A hollow turntable rotates round one fixed ring, which guides its crossed rollers and lets cables pass through. Design that ring. Heights are in mm from the top face of the aluminium hub it stands on.

- Hub: 76.97 outside, 62 bore, standing 5.5 above a wider plinth.
- Eight M4 screws on a 70 circle come up from the hub and end at 8.5. A 3 mm dowel at 22.5° on that circle stands 4 high.
- A 77 x 1 O-ring must seal the joint round the hub.
- Rollers: 5 x 4.8, crossed at 45° on an 89 circle, mid-plane at 1.5.
- The turning ring outside has a 90 bore beside the rollers and an 86 bore from 8 to 12.5.
- Its seal, with a 78 lip, sits between 12.5 and 18.5.
- The fixture face is at 23; stay below it.
- Clear bore: 55 at least.
- Load: 2,450 N thrust with 50 N m tilt.
- Yearly need: 1,000.

The bore keeps the hub's 62 mm, so lines meet no step. The ring is turned from 100Cr6 tube, drilled and tapped soft. Raceway and seal land are then induction hardened and ground, together with pilot and bore.

Both 45° flanks are cut in this one piece, with a relief at the bottom of the V for the grinding wheel. The shoulder beside them is 88 mm across, 1 mm clear of the turning ring all round. It ends at 7 mm, under the 86 mm bore. From there a 78 mm sleeve rises to 20 mm, past the seal and 3 mm short of the fixture face.

A skirt 4.5 mm deep fits over the hub and centres the ring. Its groove, 78.6 mm across, leaves 0.82 mm for the 1 mm O-ring, an 18 % squeeze. The M4 threads run 10 mm deep, up into the sleeve's 8 mm wall, which leaves 2 mm of metal on either side. The dowel hole is 3.1 mm: it only sets the angle, and the pilot does the centring.

The part in build123d (millimetres):

```python
"""Inner ring."""

from math import cos, radians, sin, sqrt, tan
from build123d import *

LEAD = 0.5  # lead-in of bores, spigots and shaft ends
MOUTH = 0.3  # countersink of holes
ROOT_R = 0.5  # inside corners of pieces that are quenched
SLIP = 0.03  # clearance of a pilot, taken off the spigot
DRILL_POINT = 140
PITCH = {2.5: 0.45, 3: 0.5, 4: 0.7, 5: 0.8, 8: 1.25}
DOWEL_D = 3
DOWEL_L = 8
PIN_SLIP = 0.1
DOWEL_FREE = DOWEL_D + PIN_SLIP
BORE = 62
HUB_D, HUB_H = 77, 16
HUB_M = 4
HUB_SCREWS = 8
HUB_PCD = 70
HUB_THREAD = 10
HUB_DOWEL_ANGLE = 180 / HUB_SCREWS
RING_Z = 17.5
RACE_PCD, RACE_GAP, RACE_RELIEF = 89, 1, 1.3
ROLLER_D = 5
RACE_DEPTH = ROLLER_D / sqrt(2)
RACE_INNER_D = RACE_PCD - RACE_GAP
SLEEVE_D, SLEEVE_H, SLEEVE_CHAMFER = 78, 20, 1.3
SKIRT_H, LAND_H, LAND_R = 4.5, 7, 1
HUB_GROOVE_D = 78.6
HUB_GROOVE_W = 1.3
HUB_GROOVE_Z = -2.6
INNER_RACE_Z = RING_Z - HUB_H


def polar(r, angle):
    return r * cos(radians(angle)), r * sin(radians(angle))


def bolt_circle(d, count, first=0):
    return [polar(d / 2, first + k * 360 / count) for k in range(count)]


HUB_HOLES = bolt_circle(HUB_PCD, HUB_SCREWS)
HUB_DOWEL = bolt_circle(HUB_PCD, 1, HUB_DOWEL_ANGLE)
DOWEL_H = DOWEL_L / 2


def section(*steps):
    """Half section of a turned piece from its corners (diameter, height) or (diameter, height, chamfer)."""
    points = [Vector(step[0] / 2, step[1]) for step in steps]
    outline = []
    for k, (step, point) in enumerate(zip(steps, points)):
        neighbours = points[k - 1], points[(k + 1) % len(points)]
        outline += [point + (other - point).normalized() * step[2] for other in neighbours] if len(step) > 2 else [point]
    with BuildSketch(Plane.XZ) as sketch:
        with BuildLine():
            Polyline(*outline, close=True)
        make_face()
    return sketch.sketch


def hole(*steps, point=False, mouth=MOUTH):
    """A hole from z = 0 down through its steps (diameter, depth), with a countersunk mouth; a blind one ends in the drill's point."""
    first, (last, depth) = steps[0][0], steps[-1]
    wall = [(first + 2 * mouth, 0), (first, -mouth)] if mouth else [(first, 0)]
    for k, (d, end) in enumerate(steps):
        wall += [(d, -steps[k - 1][1]), (d, -end)] if k else [(d, -end)]
    tip = depth + point * last / 2 / tan(radians(DRILL_POINT / 2))
    with BuildPart(mode=Mode.PRIVATE) as cutter:
        revolve(section((0, 0), *wall, (0, -tip)), Axis.Z)
    return cutter.part


def tap_run_out(m):
    return 2 * PITCH[m]


def tapped(m, thread):
    return hole((m, thread), (m - PITCH[m], thread + tap_run_out(m)), point=True)


def from_below(places, z):
    return [Pos(x, y, z) * Rot(180, 0, 0) for x, y in places]


def drill(cutter, places):
    """The holes of one pattern, to be taken out of a piece."""
    return [place * cutter for place in places]


def circle_at(part, d, z):
    return [edge for edge in part.edges().filter_by(GeomType.CIRCLE) if abs(edge.radius - d / 2) + abs(edge.arc_center.Z - z) < SLIP]


def raceway(z, outward):
    """Corners of a 90 degree V raceway with its relief, rising in z; outward is 1 in the outer ring and -1 in the inner."""
    lip, foot = RACE_GAP / 2, RACE_DEPTH - RACE_RELIEF / 2
    half = [(lip, RACE_DEPTH - lip), (foot, RACE_RELIEF / 2), (RACE_DEPTH, RACE_RELIEF / 2)]
    return [(RACE_PCD + 2 * outward * r, z - h) for r, h in half] + [(RACE_PCD + 2 * outward * r, z + h) for r, h in half[::-1]]


def groove(seat, bottom, start, end):
    return [(seat, start), (bottom, start), (bottom, end), (seat, end)]


with BuildPart() as ring:
    revolve(section((BORE, 0), (HUB_D, 0), *groove(HUB_D, HUB_GROOVE_D, HUB_GROOVE_Z + HUB_GROOVE_W / 2, HUB_GROOVE_Z - HUB_GROOVE_W / 2), (HUB_D, -SKIRT_H, LEAD),
                    (RACE_INNER_D, -SKIRT_H, MOUTH), *raceway(INNER_RACE_Z, -1), (RACE_INNER_D, LAND_H, LEAD),
                    (SLEEVE_D, LAND_H), (SLEEVE_D, SLEEVE_H, LEAD), (BORE, SLEEVE_H, SLEEVE_CHAMFER)), Axis.Z)
    fillet(circle_at(ring, SLEEVE_D, LAND_H), LAND_R)
    fillet(circle_at(ring, HUB_D, 0), ROOT_R)
    add(drill(tapped(HUB_M, HUB_THREAD), from_below(HUB_HOLES, 0)), mode=Mode.SUBTRACT)
    add(drill(hole((DOWEL_FREE, DOWEL_H + LEAD), point=True), from_below(HUB_DOWEL, 0)), mode=Mode.SUBTRACT)

result = ring.part
```
